On top of each arm of a small drone is a little opening that should glow when the lamps are on. Design the piece that fills it.

- The opening is a trapezium 10.2 mm long, 4.4 wide at one end and 5.6 at the other, with 0.5 mm corner radii. It goes straight through a flat skin 1.0 mm thick.
- The light comes through a 3 mm hole in a board about 17 mm below the skin's inner face.
- The part is fitted from inside, before the shell is closed. The space there is 7.4 mm wide at the skin and widens downward.
- It must not be possible to push it out or in from outside with a finger.
- It should look evenly lit, with no bright spot.

Yearly need: 400,000.

The opening fixes the outline, so what is left to choose is how the part stops, sits and spreads the light. A milky polycarbonate moulding hides the small light source below.

The plug is 0.05 mm smaller than the opening all round. It is 1.1 mm high in a 1.0 mm skin and ends 0.1 mm proud, so it doesn't look sunk.

Behind it a flange 0.9 mm thick stands out 0.6 mm on every side. It stops the part from coming through, and at 6.8 mm across its widest end it still fits the 7.4 mm space. Glue on the flange holds the part against a push from outside. The flange also takes the gate, whose mark then stays hidden.

The model, in OpenSCAD:

```openscad
// Arm window.

$fn = 96;

WALL = 1.0;
WINDOW_LENGTH = 10.2;
WINDOW_WIDTHS = [4.4, 5.6];
eps = 0.01;

module window_outline(grow = 0) {
    x = WINDOW_LENGTH / 2 + grow;
    inner = WINDOW_WIDTHS[0] / 2 + grow;
    outer = WINDOW_WIDTHS[1] / 2 + grow;
    offset(r = 0.5) offset(delta = -0.5)
        polygon([[-x, -inner], [x, -outer], [x, outer], [-x, inner]]);
}

module arm_window() {
    // flange
    translate([0, 0, -0.9])
        linear_extrude(0.9) window_outline(0.6);
    translate([0, 0, -eps])
        linear_extrude(WALL + 0.1 + eps) window_outline(-0.05);
}

arm_window();
```
